We need the rigid back half of a small left prosthetic palm. It protects motors and electronics, and comes off for service. From the wrist axis at the socket: x to the little finger, y to the back, z up.

- It meets the palm half at y = 0.5. A rubber cover, 1.25 mm thick, is stretched over both; its finished skin reaches about y = 29.
- Frame faces take M2 screws at (x, z) = (-27.9, 59.5), where y = 2, and (±13, 15.1), where y = 13.5.
- The circuit board reaches y = 23.
- A touch panel, 34 mm high, 1.2 mm thick and 18 mm wide, 14 at its lower end, sits at (8, 43), a 6 × 6 × 2.5 mm button at (-23.5, 50). Their plugs, 7.1 and 3.1 mm wide, must pass inward.
- On the little finger's side a plate, 40 mm high, 12 mm wide and 0.8 mm thick, is centred at y = -0.9, z = 39.8. The cover runs on under it, and both need a recess across the seam.
- At the wrist it closes on a 43.4 mm disc with an O-ring, and squeezes the cover's lower lip, 1 mm thick, onto a rim whose top is at z = 8.5. At the top it squeezes foam seals round four knuckle blocks, each 13.6 mm wide, to 0.8 mm.

IP54. Sixty a year.

A double-curved shell with inward bosses and undercut seal grooves would need a mould with several slides. At sixty a year it is printed in PA12 and painted black, since its top shows above the cover.

The wall is 1.5 mm, and 1.25 mm across the top. Its outside lies 1 mm under the finished skin, so the 1.25 mm cover is stretched by 0.25 mm and hugs it. A groove near the top takes the cover's rolled edge.

Three 6.4 mm bosses reach in to the frame, each with a 2 mm floor under its screw head, so the frame carries the shell and the thin skin is not pulled. Panel and button lie in flat recesses with local walls behind them. An 8 × 3.4 mm slot and a 4.4 mm hole pass their plugs. A groove round the panel takes a lip of the cover.

The foot is bored to 43.6 mm for the O-ring. Glands round the knuckle blocks leave the 0.8 mm gap for the foam, and the seam has 0.05 mm of clearance on this half.

The model, in CadQuery:

```python
"""Left back shell."""

import math
import cadquery as cq

KNUCKLES = [(-19.6, 5, 90.2, -3), (-2.6, 4.4, 90, 0.3), (14.4, 2.5, 89, 3.4), (32.2, 0, 86.3, 8)]  # x, y, z, fan
PALM_ROWS = [
    (8.5, -24.3, 24.3, -24.3, 24.3, 2, 2, 0, 0),
    (11.5, -25.6, 25.8, -24.3, 24.3, 2, 2, 0, 0),
    (15.5, -28.4, 29, -24.2, 24.6, 2.1, 2, 0.02, 0),
    (21, -31, 32.4, -23.6, 25.4, 2.3, 2.15, 0.05, 0),
    (30, -32.6, 34.8, -21.8, 26.6, 2.6, 2.35, 0.1, 0),
    (43, -33.6, 36.8, -19.6, 27.4, 2.9, 2.55, 0.14, 0),
    (56, -34.2, 38.6, -18.2, 27.4, 3.1, 2.7, 0.16, 0.01),
    (66, -33, 39.6, -16.6, 26.2, 3.3, 2.85, 0.17, 0.035),
    (72, -31.8, 40.4, -14.8, 24.2, 3.6, 3.1, 0.17, 0.06),
    (76.5, -30.4, 40.4, -12.6, 21.8, 3.9, 3.5, 0.16, 0.07),
    (79, -29.2, 39.8, -10.4, 19.8, 4.2, 3.9, 0.15, 0.07),
]
FRONT_SKEW = 0.5  # of the back's
COVER_WALL, COVER_STRETCH, SHELL_WALL = 1.25, 0.25, 1.5  # the cover is stretched over the shells
HEM_D, HEM_SUNK, HEM_GROOVE = 2.4, 0.6, 2  # its rolled upper edge, whose inner half is squeezed into a groove of the shells
SHELL_BOTTOM = 9.35
PANEL_LIP, PLATE_FLOOR, SQUEEZE = (1.2, 0.8), 0.95, 0.1  # width and depth of its lip round the touch panel; it runs on under the side plate
COVER_EDGE = [(34, 59.5), (12, 63.3), (2, 66), (-5, 69), (-9, 73.5), (-12, 75.5), (-32, 76)]  # y, z of the cover's upper edge beside the little finger
COVER_EDGE_X, COVER_EDGE_RISE = 35, 0.09  # the edge rises toward the thumb
SEAM_Y = 0.5  # where the two shells meet
SIDE_PLATE = (40, 12)
SIDE_PLATE_AT, SIDE_PLATE_SUNK = (-0.9, 39.8), 1.3  # y, z; its seat under the skin
PANEL = [(-7, -17, 5), (7, -17, 5), (9, 17, 4), (-9, 17, 4)]  # corners and their radii
PANEL_AT = (8, 43)
PANEL_SUNK = 2
BUTTON, BUTTON_AT, BUTTON_SUNK = (6, 6), (-23.5, 50), 3.75
BACK_SCREWS = [(-27.9, 59.5), (-13, 15.1), (13, 15.1)]  # x, z
BOSS_D = 6.4
BOSS_FLOOR = 2
PANEL_SLOT, PANEL_SLOT_Y, BUTTON_HOLE = (8, 3.4), 12, 4.4  # they pass the plugs
THENAR_TURN = 52  # the way the gaiter leaves the palm, from the side toward the front
THUMB_WINDOW = (30, 14, 44, 58, 11)  # width, bottom, top toward the back and toward the palm, corner radius
SWING_AT = (-18, -11)
LINK_AT = (-7.2, -6.6)
BLOCK_HALF = 6.8
STEP_Y = -3
STEP_Z = -12.7
WEB_FRONT = -10.6
COLLAR_THICK = 1.5
COLLAR_SQUEEZED = 0.8
GEAR_MODULE, GEAR_TEETH, WORM_D = 0.7, 24, 8.4
WORM_SHOULDER, BUSH_LENGTH = -5, 6
MOTOR_D, MOTOR_LENGTH = 13, 41  # a 21 mm motor, a 17 mm gearhead and a 3 mm encoder
NOSE_LENGTH = 2.5
SHIM = 0.3
FLANGE_HALF = 13.5
FLANGE_TOP = 17
PLATFORM_D = 43.4
PLATFORM_TOP = 12

WORM_Y = LINK_AT[0] + (GEAR_MODULE * GEAR_TEETH + WORM_D) / 2


def eased(rows, count):
    """Rows at even steps on smooth curves through the given ones, which never overshoot them."""
    steps = [math.dist(a[:5], b[:5]) for a, b in zip(rows, rows[1:])]
    rates = [[(v - u) / h for u, v in zip(a, b)] for a, b, h in zip(rows, rows[1:], steps)]
    slopes = [rates[0], *([2 * p * q / (p + q) if p * q > 0 else 0 for p, q in zip(a, b)] for a, b in zip(rates, rates[1:])), rates[-1]]
    out = []
    for i in range(count):
        s, k = i * sum(steps) / (count - 1), 0
        while k < len(steps) - 1 and s > steps[k]:
            s, k = s - steps[k], k + 1
        t, h = s / steps[k], steps[k]
        out.append([(1 + 2 * t) * (1 - t) ** 2 * a + t * (1 - t) ** 2 * h * p + t * t * (3 - 2 * t) * b + t * t * (t - 1) * h * q for a, b, p, q in zip(rows[k], rows[k + 1], slopes[k], slopes[k + 1])])
    return out


def round_square(count, fullness, other=None):
    """Points round a unit section; fullness 2 is a circle, 4 nearly square, and other holds for the second half."""
    for k in range(count):
        c, s = math.cos(math.tau * k / count), math.sin(math.tau * k / count)
        n = other if other and s < 0 else fullness
        r = (abs(c) ** n + abs(s) ** n) ** (-1 / n)
        yield r * c, r * s


def loop(points):
    edge = cq.Edge.makeSpline(points, periodic=True, parameters=list(range(len(points) + 1)))
    return cq.Wire.assembleEdges([edge])


def grown(rows, by, columns):
    """The rows with the named columns (index: way) moved outward by a wall's thickness, more where they slope."""
    out = []
    for k, row in enumerate(rows):
        a, b = rows[max(k - 1, 0)], rows[min(k + 1, len(rows) - 1)]
        out.append([v + columns.get(i, 0) * by * min(math.hypot(1, (b[i] - a[i]) / (b[0] - a[0])), 1.6) for i, v in enumerate(row)])
    return out


def palm_body(grow=0.0, top=0.0, bottom=0.0):
    """The palm's skin, grown outward, and drawn out beyond its top and bottom."""
    rows = grown(PALM_ROWS, grow, {1: -1, 2: 1, 3: -1, 4: 1})
    rows[0][0] -= bottom
    rows[-1][0] += top
    sections = []
    for z, x0, x1, y0, y1, front, back, skew, droop in eased(rows, 20):
        points = []
        for a, b in round_square(32, front, back):
            x = (x0 - x1) / 2 * a
            y = (y0 - y1) / 2 * b - x * skew * (1 + FRONT_SKEW - (1 - FRONT_SKEW) * b) / 2
            points.append(cq.Vector((x0 + x1) / 2 + x, (y0 + y1) / 2 + y, z - droop * (x + y)))
        sections.append(loop(points))
    return cq.Solid.makeLoft(sections)


def cord(points, d, axis, run=12):
    """A round bead through the points, which lie in a ring about this direction; each of its faces spans a run of them."""
    sections = []
    for before, point, after in zip([points[-1], *points], points, [*points[1:], points[0]]):
        side = (after - before).cross(cq.Vector(axis)).normalized()
        up = side.cross(after - before).normalized()
        sections.append(loop([point + (side * a + up * b) * (d / 2) for a, b in round_square(8, 2)]))
    sections.append(sections[0])
    runs = [cq.Solid.makeLoft(sections[k:k + run + 1]) for k in range(0, len(points), run)]
    faces = [max(piece.Faces(), key=lambda f: f.Area()) for piece in runs]
    return cq.Solid.makeSolid(cq.Shell.makeShell(faces)).fix()


def knuckle(k):
    x, y, z, fan = KNUCKLES[k]
    return cq.Location((x, y, z), (0, 1, 0), fan)


def knuckle_blocks(more, z0, z1):
    """The four knuckle blocks between two heights, grown by so much."""
    half = BLOCK_HALF + more
    block = (
        cq.Workplane("XY", origin=(0, 0, z0))
        .moveTo(-half, WEB_FRONT - more)
        .lineTo(half, WEB_FRONT - more)
        .lineTo(half, WORM_Y)
        .threePointArc((0, WORM_Y + half), (-half, WORM_Y))
        .close()
        .extrude(z1 - z0)
        .val()
    )
    return cq.Workplane().newObject([block.moved(knuckle(k)) for k in range(4)])


def screw_rods(d, above=0.0):
    """Rods on the back shell's screws, which start so far above the frame."""
    rods = []
    for x, z in BACK_SCREWS:
        foot = FLANGE_HALF if z < FLANGE_TOP else KNUCKLES[0][1] + STEP_Y
        rods.append(cq.Workplane("XZ", origin=(x, foot + above, z)).circle(d / 2).extrude(-30).val())
    return cq.Workplane().newObject(rods)


def on_skin(body, start, way):
    """Where a line from outside meets the palm's skin."""
    inside = cq.Edge.makeLine(start, start + way * 100).intersect(body)
    return min((v.Center() for v in inside.Vertices()), key=lambda p: (p - start).Length)


def seat(body, start, way, sunk, half=1.0):
    """A flat seat under the skin, with y up the hand and z outward."""
    start, way = cq.Vector(start), cq.Vector(way)
    point = on_skin(body, start, way)
    normal = max(body.Faces(), key=lambda f: f.Area()).normalAt(point)
    low, high = (on_skin(body, start + cq.Vector(0, 0, z), way) for z in (-half, half))
    level = cq.Vector(0, 0, 1).cross(normal if normal.dot(way) < 0 else normal * -1)
    normal = level.cross(high - low).normalized()
    return cq.Plane(point - normal * sunk, level, normal)


def rounded(w, h, r, more):
    return cq.Sketch().rect(w + 2 * more, h + 2 * more).vertices().fillet(r + more)


def plate_outline(more=0.0):
    return rounded(SIDE_PLATE[1], SIDE_PLATE[0], SIDE_PLATE[1] / 2 - 0.05, more)


def button_outline(more=0.0):
    return rounded(*BUTTON, 0.3, more)


def panel_outline(more=0.0):
    corners = [(x + math.copysign(more, x), y + math.copysign(more, y)) for x, y, r in PANEL]
    return (
        cq.Sketch()
        .polygon([*corners, corners[0]])
        .vertices("<Y")
        .fillet(PANEL[0][2] + more)
        .reset()
        .vertices(">Y")
        .fillet(PANEL[2][2] + more)
    )


def over_seat(plane, offset, outline, height):
    return cq.Workplane(plane).workplane(offset=offset).placeSketch(outline).extrude(height)


def thumb_window(more=0.0):
    width, bottom, back_top, palm_top, r = THUMB_WINDOW
    turn = math.radians(THENAR_TURN)
    outward = cq.Vector(-math.cos(turn), -math.sin(turn), 0)
    plane = cq.Plane(cq.Vector(*SWING_AT, 0) - outward * 7, cq.Vector(0, 0, 1).cross(outward), outward)
    half = width / 2 + more
    corners = [(-half, bottom - more), (half, bottom - more), (half, palm_top + more), (-half, back_top + more)]
    return over_seat(plane, 0, cq.Sketch().polygon([*corners, corners[0]]).vertices().fillet(r), 30)


def above_cover():
    """All that lies above the middle of the cover's hem."""
    edge = [(y, z - HEM_D / 2 + 0.2 - COVER_EDGE_RISE * (60 - COVER_EDGE_X)) for y, z in COVER_EDGE]
    outline = (
        cq.Workplane("YZ", origin=(60, 0, 0))
        .spline(edge)
        .lineTo(edge[-1][0], edge[-1][1] + 30)
        .lineTo(edge[0][0], edge[0][1] + 46)
        .close()
        .val()
    )
    return cq.Solid.extrudeLinear(cq.Face.makeFromWires(outline), cq.Vector(-120, 0, 120 * COVER_EDGE_RISE))


def hem(d):
    edge = cq.Workplane(obj=palm_body(-HEM_SUNK)).cut(above_cover()).faces(">Z").val().outerWire()
    return cord([edge.positionAt(k / 48) for k in range(48)], d, (0, 0, -1))


# The flat seats of side plate, touch panel and power button
skin = palm_body()
plate = seat(skin, (60, *SIDE_PLATE_AT), (-1, 0, 0), SIDE_PLATE_SUNK, SIDE_PLATE[0] / 2)
panel = seat(skin, (PANEL_AT[0], 60, PANEL_AT[1]), (0, -1, 0), PANEL_SUNK, PANEL[2][1])
button = seat(skin, (BUTTON_AT[0], 60, BUTTON_AT[1]), (0, -1, 0), BUTTON_SUNK)


def recesses(body, wall):
    """The body less the recesses of side plate and power button, with a wall round them."""
    return body.cut(
        over_seat(plate, SQUEEZE - PLATE_FLOOR - wall, plate_outline(PLATE_FLOOR + wall), 8)
    ).cut(over_seat(button, -wall, button_outline(0.15 + wall), 8))


outside, gland_top = COVER_STRETCH - COVER_WALL, STEP_Z + COLLAR_THICK + 0.1
lip_width, lip_depth = PANEL_LIP

room = (
    cq.Workplane(obj=palm_body(outside - SHELL_WALL, -SHELL_WALL + COVER_STRETCH, 0.5))
    .cut(cq.Workplane().box(80, 80, PLATFORM_TOP + 0.1, centered=(True, True, False)))
    .cut(screw_rods(BOSS_D))
)
room = recesses(room, 0.9)
room = room.cut(over_seat(panel, -lip_depth - 0.8, panel_outline(lip_width + 0.8), 8))
room = room.cut(knuckle_blocks(COLLAR_SQUEEZED + 1.1, STEP_Z + 0.25, -7))  # the glands of the collars

part = (
    cq.Workplane(obj=palm_body(outside))
    .cut(hem(HEM_GROOVE))
    .cut(cq.Workplane().box(80, 80, SHELL_BOTTOM, centered=(True, True, False)))
    .cut(room)
)

# clears the little finger's motor
motor_end = LINK_AT[1] + WORM_SHOULDER - BUSH_LENGTH - SHIM - NOSE_LENGTH - MOTOR_LENGTH
motor = cq.Workplane("XY", origin=(0, WORM_Y, motor_end - 0.3)).circle((MOTOR_D + 0.5) / 2).extrude(10)
part = part.cut(motor.val().moved(knuckle(3)))
part = part.cut(cq.Workplane().circle((PLATFORM_D + 0.2) / 2).extrude(PLATFORM_TOP + 0.3))

# The cover's lip round the touch panel, less its squeeze, is the lip's groove
lip_groove = over_seat(panel, SQUEEZE - lip_depth, panel_outline(lip_width - SQUEEZE), 8).cut(
    over_seat(panel, -2, panel_outline(), 12)
)
part = recesses(part, 0).cut(lip_groove).cut(over_seat(panel, 0, panel_outline(0.5), 8))

part = part.cut(knuckle_blocks(COLLAR_SQUEEZED, STEP_Z - 0.7, gland_top))
part = part.cut(knuckle_blocks(0.2, gland_top - 0.1, -3))
part = part.cut(thumb_window(0.4))
part = part.cut(screw_rods(2.3)).cut(screw_rods(4.4, BOSS_FLOOR))
part = part.cut(cq.Workplane(panel).workplane(offset=-4).center(0, PANEL_SLOT_Y).rect(*PANEL_SLOT).extrude(5))
part = part.cut(cq.Workplane(button).workplane(offset=-4).circle(BUTTON_HOLE / 2).extrude(5))

result = part.cut(
    cq.Workplane("XY", origin=(0, SEAM_Y + 0.05 - 60, 0)).box(120, 60, 120, centered=(True, False, False))
)
```
